This body joins the 40.5×20 mm covers of a waterproof servo and carries its motor, sensor and gears; 3,000 are needed a year. In mm from the base's middle, they meet it at z 2.2 (17.5 wide lip) and 23.5 (17.6 wide rebated room), with 0.6 seal cords and M2 screws at (±18.05, ±7.8); x −10.25 takes an 11×4 bearing topped at z 22.8 and an 11×10×2.5 sensor on 15.5, held by M1.6 screws at (−12.75, ±6.7); x 0.55 a 2 mm pin from 17.4 and 16.76 wheel from 23.0; x 9.55 a 15.6 bridge on 22.8; x 10.45 a 16 mm motor faced at 21.8, with 6 mm pilot and M1.6 threads at y ±5; the −x wall a 6.4×2.8 lead seal at z 5.2. The output's lug, 2.4 wide, 7.6 long and down to z 23.0, must stop at ±100° under 3.14 N m; the motor sheds 5 W.

The body has to conduct heat, hold gear centres and seal, so it is milled from 6061-T6 and anodised.

- **Deck:** bearing seat, pin seat, bridge seat and stops are cut from above in one set-up. The deck rises 1.3 mm past the joint as a spigot with 0.025 mm a side in the cover's room, so the cover's seats line up with these.
- **Stops:** the lug presses about 2.4 mm² of wall with 495 N, roughly 210 MPa, which is below the alloy's yield.
- **Motor bore:** 16.1 mm leaves a thin gap for heat-conducting paste. It also leaves 0.85 mm of wall to the pin's seat.
- **Wheel recess:** it thins the spigot to 0.3 mm at each side, so a 6 mm wide notch lowers the spigot there.
- **Seals:** a rebate 0.46 mm deep at the lower joint squeezes its 0.6 mm cord by 23%. Cut corners on room and spigot keep the screws outboard of both cords.

CAD program (build123d, mm):

```python
"""Middle case."""

import math
from collections import namedtuple
from build123d import *

LENGTH = 40.5
WIDTH = 20
CORNER_R = 2
LOW_SEAM, HIGH_SEAM = 2.2, 23.5
END_X = 10.25  # the rooms' ends are centred this far to either side of the middle, one of them on the output
SCREW_INSET = 2.2
LEAD_IN = 0.3
ROOM, ROOM_R = 8.8, 5
SPIGOT = ROOM - 0.025
GROOVE = 9.6
GROOVE_DEPTH = 0.46
BAY_TOP = 15.5
DECK_UNDER = 21.8
DECK = 22.8
DECK_TOP = 24.8
NOTCH_W, NOTCH_Z = 6, 24.1  # the spigot is lowered where the first wheel's recess thins it
CASE_SCREW_HOLE = 2.2
SCREWS = [(sx * (LENGTH / 2 - SCREW_INSET), sy * (WIDTH / 2 - SCREW_INSET)) for sx in (-1, 1) for sy in (-1, 1)]
Stage = namedtuple("Stage", "module pinion wheel thinning")
STAGE_1 = Stage(0.3, 11, 55, 0.02)
STAGE_3 = Stage(0.3, 12, 48, 0.015)
STAGE_4 = Stage(0.4, 12, 42, 0.01)
OUT_X = -END_X
MID_X = OUT_X + STAGE_4.module * (STAGE_4.pinion + STAGE_4.wheel) / 2
PIN_X = MID_X + STAGE_3.module * (STAGE_3.pinion + STAGE_3.wheel) / 2
MOTOR_X = MID_X + STAGE_1.module * (STAGE_1.pinion + STAGE_1.wheel) / 2
PIN_D, PIN_L, PIN_TOP, PIN_VENT = 2, 18, 35.4, 1.8  # ISO 8734 m6, shut in between the floor of its H7 seat and the cover
WHEEL_1_D = 16.76
RECESS_R = WHEEL_1_D / 2 + 0.1
BRIDGE_D = 15.6
LOWER_BEARING = (4, 11, 4)
SEAT_PRESS = 0.015
LEDGE_D = 9
STOP_ANGLE = 100
LUG_W = 2.4
SECTOR_R, SECTOR_CORNER_R = 8.2, 1.1
MOTOR_BORE = 16.1
MOTOR_PILOT_D = 6
MOTOR_SCREW_Y = 5
SMALL_SCREW_D, SMALL_SCREW_HOLE = 1.6, 1.8
POT_L, POT_W, POT_H, POT_R, POT_PLAY = 11, 10, 2.5, 2.6, 0.1
POSTS = [(OUT_X - 2.5, y) for y in (-6.7, 6.7)]
BOARD_THREAD = 4.3
EXIT_Z, EXIT_W, EXIT_H = 5.2, 6.4, 2.8
UP = (Align.CENTER, Align.CENTER, Align.MIN)


def level(z):
    return Plane.XY.offset(z)


def rims(shape, z, radius):
    """The circular edges of that radius at that height."""
    return [e for e in shape.edges().filter_by(GeomType.CIRCLE) if abs(e.radius - radius) < 1e-4 and abs(e.center().Z - z) < 1e-4]


def octagon_corners(half):
    flat = half * math.tan(math.pi / 8)
    quarter = [(END_X + half, flat), (END_X + flat, half)]
    upper = quarter + [(-x, y) for x, y in reversed(quarter)]
    return upper + [(-x, -y) for x, y in upper]


def octagon_radius(half):
    return ROOM_R + half - ROOM


def octagon(half):
    """A room of the case: its cut corners pass inboard of the four screws."""
    with BuildSketch() as outline:
        Polygon(*octagon_corners(half), align=None)
        fillet(outline.vertices(), octagon_radius(half))
    return outline.sketch


def deck_recess():
    """Room for the first wheel, and the bridge's seat."""
    with BuildSketch() as outline:
        with Locations((MID_X, 0)):
            Circle(RECESS_R)
        with Locations((PIN_X, 0)):
            Circle(BRIDGE_D / 2)
    return outline.sketch


def stop_sector():
    """The sweep of the output gear's lug, whose flanks meet its two ends; the lower bearing goes in through its middle."""
    with BuildSketch() as outline:
        Circle(SECTOR_R)
        with BuildSketch(mode=Mode.SUBTRACT):
            for side in (-1, 1):
                with Locations(Rot(0, 0, 180 + side * STOP_ANGLE) * Pos(0, side * (SECTOR_R + LUG_W / 2))):
                    Rectangle(2 * SECTOR_R, 2 * SECTOR_R, mode=Mode.ADD if side < 0 else Mode.INTERSECT)
        fillet([v for v in outline.vertices() if v.X > 0 and abs(v.Y) > SECTOR_R / 2], SECTOR_CORNER_R)
        Circle(LOWER_BEARING[1] / 2 + LEAD_IN)
    return Pos(OUT_X, 0) * outline.sketch


def pot_pocket():
    with BuildSketch() as outline:
        with Locations((OUT_X, 0)):
            RectangleRounded(POT_L + POT_PLAY, POT_W + POT_PLAY, POT_R)
    return outline.sketch


seat_r, seat_z = (LOWER_BEARING[1] - SEAT_PRESS) / 2, DECK - LOWER_BEARING[2]
with BuildPart() as case:
    with BuildSketch(level(LOW_SEAM)):
        RectangleRounded(LENGTH, WIDTH, CORNER_R)
    extrude(amount=HIGH_SEAM - LOW_SEAM)
    # Raised deck: it is the top cover's spigot, and holds the stops
    extrude(level(HIGH_SEAM) * octagon(SPIGOT), DECK_TOP - HIGH_SEAM)
    chamfer(case.edges().group_by(Axis.Z)[-1], LEAD_IN)
    extrude(level(DECK) * deck_recess(), DECK_TOP - DECK, mode=Mode.SUBTRACT)
    extrude(level(DECK) * stop_sector(), DECK_TOP - DECK, mode=Mode.SUBTRACT)
    with Locations((MID_X, 0, NOTCH_Z)):
        Box(NOTCH_W, WIDTH, DECK_TOP - NOTCH_Z, align=UP, mode=Mode.SUBTRACT)
    # Electronics bay, sensor pocket and motor bore
    extrude(level(LOW_SEAM) * octagon(GROOVE), GROOVE_DEPTH, mode=Mode.SUBTRACT)
    extrude(level(LOW_SEAM) * octagon(ROOM), BAY_TOP - LOW_SEAM, mode=Mode.SUBTRACT)
    extrude(level(BAY_TOP) * pot_pocket(), POT_H, mode=Mode.SUBTRACT)
    with Locations((MOTOR_X, 0, BAY_TOP)):
        Cylinder(MOTOR_BORE / 2, DECK_UNDER - BAY_TOP, align=UP, mode=Mode.SUBTRACT)
    ceiling = next(face for face in case.faces().filter_by(Plane.XY) if abs(face.center().Z - BAY_TOP) < 1e-4)
    chamfer([edge for wire in ceiling.inner_wires() for edge in wire.edges()], LEAD_IN)
    # Holes through the deck, and the seats of the lower bearing and the middle pin
    with BuildSketch(level(BAY_TOP)):
        for x, d in ((OUT_X, LEDGE_D), (MID_X, PIN_VENT), (MOTOR_X, MOTOR_PILOT_D)):
            with Locations((x, 0)):
                Circle(d / 2)
        with Locations((MOTOR_X, -MOTOR_SCREW_Y), (MOTOR_X, MOTOR_SCREW_Y)):
            Circle(SMALL_SCREW_HOLE / 2)
    extrude(amount=DECK - BAY_TOP, mode=Mode.SUBTRACT)
    with Locations((OUT_X, 0, seat_z)):
        Cylinder(seat_r, LOWER_BEARING[2], align=UP, mode=Mode.SUBTRACT)
    with Locations((MID_X, 0, PIN_TOP - PIN_L)):
        Cylinder(PIN_D / 2, PIN_L, align=UP, mode=Mode.SUBTRACT)
    chamfer(rims(case, DECK, seat_r) + rims(case, DECK, PIN_D / 2) + rims(case, DECK_UNDER, MOTOR_PILOT_D / 2), LEAD_IN)
    with Locations(*[(x, y, BAY_TOP) for x, y in POSTS]):
        Cylinder(SMALL_SCREW_D / 2, BOARD_THREAD, align=UP, mode=Mode.SUBTRACT)
        Cylinder(1.25 / 2, DECK - BAY_TOP, align=UP, mode=Mode.SUBTRACT)
    with Locations(*[(x, y, LOW_SEAM) for x, y in SCREWS]):
        Cylinder(CASE_SCREW_HOLE / 2, HIGH_SEAM - LOW_SEAM, align=UP, mode=Mode.SUBTRACT)
    # Way out for the lead
    with BuildSketch(Plane.YZ.offset(-LENGTH / 2)):
        with Locations((0, EXIT_Z)):
            SlotOverall(EXIT_W, EXIT_H)
    extrude(amount=LENGTH / 2 - END_X, mode=Mode.SUBTRACT)

result = case.part
```
